A tension spring carries part of the weight of a dispensing head's slide. This post anchors the spring's upper hook to the fixed plate behind it. Datum: the plate's front face, on the axis of its threaded hole.

- Plate: M6 thread, 12 mm deep.
- Spring: 1.8 mm wire, 20 mm outside; its line of pull runs 34.5 mm ahead of the plate and straight down.
- Force: 19 to 51 N, changing with every stroke.
- The hook must not creep along the post.
- Front cover: inside face 46 mm from the plate.
- An end stop below leaves 7 mm from the post's axis and reaches 8.5 mm ahead of the plate there: too little room for a spanner at the post's foot.
- The stop's seat is sunk 1.5 mm into the plate; its rounded corner comes within 3.9 mm of the post's axis, below and to the right.
- 200 a year, indoors, no lubrication.

A round post with its own thread is a plain turning job, and 303 stainless cuts well and needs no plating that the hook would rub off.

The hook sits in a groove 2 mm wide at 34.5 mm. The body is 10 mm and the neck 6 mm, so the groove is 2 mm deep and takes in the whole 1.8 mm wire. The post ends 5 mm past the groove's middle, clear of the cover.

At 51 N the root bends with 51·34.5 = 1,760 N mm. In the 10 mm body that is 18 MPa. The 4.5 mm thread relief alone would see 200 MPa, close to this steel's yield, so the shoulder must be pulled tight against the plate and take the bending. It overhangs the corner of the stop's seat by 1.1 mm, which costs about 3 of the 50 mm² that it bears on; the rest still seats it square.

With no room for a spanner at the foot, a 2.5 mm cross hole there, 5 mm from the plate, takes a tommy bar for that tightening. The end stop blocks part of the bar's sweep, so the bar is put in afresh after each half turn. The stud is 10 mm long and stops short of the hole's bottom.

CAD program (CadQuery, mm):

```python
"""Upper spring post."""

import cadquery as cq

MGN15H_HEIGHT = 16
RAIL_SEAT = 1.5  # depth of the shoulder that a rail lies against

SLIDE_Y = -84
Z_BASE_FRONT = SLIDE_Y + MGN15H_HEIGHT - RAIL_SEAT
SPRING_Y = -104
POST_D, POST_NECK, POST_M = 10, 6, 6

POST_RELIEF, POST_GROOVE, POST_END, POST_TOMMY = (4.5, 2), 2, 5, (2.5, 5)
reach = Z_BASE_FRONT - SPRING_Y
thread = 10

r, stud, relief, top = POST_D / 2, POST_M / 2, POST_RELIEF[0] / 2, reach + POST_END
low, high = reach - POST_GROOVE / 2, reach + POST_GROOVE / 2

post = (
    cq.Workplane("XZ")
    .polyline([
        (0, -thread),
        (stud - 0.7, -thread),
        (stud, 0.7 - thread),
        (stud, -POST_RELIEF[1]),
        (relief, -POST_RELIEF[1]),
        (relief, 0),
        (r, 0),
        (r, low),
        (POST_NECK / 2, low),
        (POST_NECK / 2, high),
        (r, high),
        (r, top),
        (0, top),
    ])
    .close()
    .revolve(360, (0, 0, 0), (0, 1, 0))
)

tommy_hole = (
    cq.Workplane("YZ")
    .center(0, POST_TOMMY[1])
    .circle(POST_TOMMY[0] / 2)
    .extrude(POST_D, both=True)
)

result = post.cut(tommy_hole)
```
